- Shaft of a brushless motor that drives a hollow worm. 7.2 N m peak, 2,850 rpm, both ways.
- Datum: the motor's mounting face. Positive distances run toward the fan.
- Worm: bore 19 mm with a 6 mm keyway, from −6 to −42 mm. The shaft slides in by hand.
- Front bearing 6204, bore 20 mm: 5 to 19 mm, pressed on from the worm's end.
- Rotor: bore 24 mm, 8 mm keyway, 36 to 91 mm, pressed on from the fan's end.
- Sensor magnet: bore 20 mm with a flat 8.5 mm from the axis, 105 to 110 mm, glued on.
- Rear bearing 6202, bore 15 mm: 125 to 136 mm.
- Fan: bore 12 mm with a flat 5 mm from the axis, 145 to 159 mm, then a clip.
- Rotor and magnet have eight poles, and their angle to each other sets the motor's timing. The rotor's keyway and the magnet's flat each lie under a change of poles.
- 1,000 a year.

Torque hardly loads this shaft: at the 19 mm end, less its keyway, 7.2 N m gives about 10 MPa. The bores set the diameters, so plain C45 bar serves, turned to 205 mm long.

A 27 mm collar fills the space between 19 and 36 mm. The front bearing is pressed against one side and the rotor against the other. From there the diameters fall toward both ends, 20 and 19 mm one way, then 24, 20, 15 and 12 mm the other, so each part passes over the seats before its own.

Timing decides the milling. With eight poles, one degree between rotor and magnet is four electrical degrees. The rotor's keyway and the magnet's flat therefore lie on the same side and are milled in one set-up. The worm's keyway and the fan's flat share that side, so the shaft is never turned in its clamp.

A groove at 159 mm takes the fan's clip.

The model, in build123d:

```python
"""Motor shaft, with z toward the fan; the motor's mounting face, the datum, is at z = 98. The rotor is pressed over its key, up to the collar. Keyway and magnet's flat are milled in one set-up, which sets the commutation"""

from build123d import *

SLIP = 0.03  # taken off a shaft or spigot that is pushed in by hand
K6 = 0.012  # added to a shaft under a bearing's inner ring
WHEEL_BEARING = (20, 47, 14)  # 6204
INPUT_BORE = 19
MOTOR_Y = 98
STATOR_FROM = 134
STATOR_TO = 189
ROTOR_BORE = 24
STATOR_Y = (STATOR_FROM + STATOR_TO) / 2
FRONT_BEARING_Y = 103
REAR_BEARING = (15, 35, 11)
REAR_BEARING_Y = 223
MAGNET_Y, MAGNET, MAGNET_FLAT = 203, (20, 52, 5), 8.5
FAN_Y = 243
FAN_HUB_L = 14
FAN_BORE = 12
FAN_FLAT = 5
SHAFT_ENDS = (56, 261)
KEY_8, KEY_6 = (8, 7, 4, 3.3), (6, 6, 3.5, 2.8)  # DIN 6885: width, height, depth in the shaft, depth in the hub
HUB_KEY_L = 32
MOTOR_KEY_L = 28
MOTOR_KEY_Y = 75


def section(points):
    """Half the section of a round piece, as (radius, z)."""
    with BuildSketch(Plane.XZ) as half:
        Polygon(*points, align=None)
    return half.sketch


def shaft_keyway(key, length, shaft_d, z):
    """A closed keyway on the +x side of a shaft."""
    with BuildPart() as way:
        with BuildSketch(Plane((shaft_d / 2 - key[2], 0, z), x_dir=(0, 0, 1), z_dir=(1, 0, 0))):
            SlotOverall(length, key[0])
        extrude(amount=key[1])
    return way.part


FAN_CLIP_Y, FRONT_JOURNAL_R = FAN_Y + FAN_HUB_L, (WHEEL_BEARING[0] + K6) / 2
MOTOR_SHAFT = [((INPUT_BORE - SLIP) / 2 - 1, SHAFT_ENDS[0]), ((INPUT_BORE - SLIP) / 2, SHAFT_ENDS[0] + 1), ((INPUT_BORE - SLIP) / 2, MOTOR_Y - 3), (FRONT_JOURNAL_R, MOTOR_Y - 2), (FRONT_JOURNAL_R, FRONT_BEARING_Y + WHEEL_BEARING[2]),
               (13.5, FRONT_BEARING_Y + WHEEL_BEARING[2]), (13.5, STATOR_FROM), (ROTOR_BORE / 2 + 0.015, STATOR_FROM), (ROTOR_BORE / 2 + 0.015, MAGNET_Y - 2), (ROTOR_BORE / 2 - 0.5, MAGNET_Y), (MAGNET[0] / 2 - SLIP, MAGNET_Y),
               (MAGNET[0] / 2 - SLIP, REAR_BEARING_Y), ((REAR_BEARING[0] + K6) / 2, REAR_BEARING_Y), ((REAR_BEARING[0] + K6) / 2, FAN_Y - 0.5), (REAR_BEARING[0] / 2 - 0.5, FAN_Y), (FAN_BORE / 2 - SLIP, FAN_Y),
               (FAN_BORE / 2 - SLIP, FAN_CLIP_Y), (5.75, FAN_CLIP_Y), (5.75, FAN_CLIP_Y + 1.1), (FAN_BORE / 2 - SLIP, FAN_CLIP_Y + 1.1), (FAN_BORE / 2 - SLIP, SHAFT_ENDS[1] - 0.5), (FAN_BORE / 2 - 0.5, SHAFT_ENDS[1])]

with BuildPart() as shaft:
    revolve(section([(0, SHAFT_ENDS[0]), *MOTOR_SHAFT, (0, SHAFT_ENDS[1])]), Axis.Z)
    add([shaft_keyway(KEY_6, MOTOR_KEY_L, INPUT_BORE, MOTOR_KEY_Y), shaft_keyway(KEY_8, HUB_KEY_L, ROTOR_BORE, STATOR_Y)], mode=Mode.SUBTRACT)
    with Locations((MAGNET_FLAT - SLIP, 0, MAGNET_Y), (FAN_FLAT - SLIP, 0, FAN_Y)):
        Box(5, 20, 30, align=(Align.MIN, Align.CENTER, Align.MIN), mode=Mode.SUBTRACT)  # the flats clock the sensor magnet and drive the fan

result = shaft.part
```
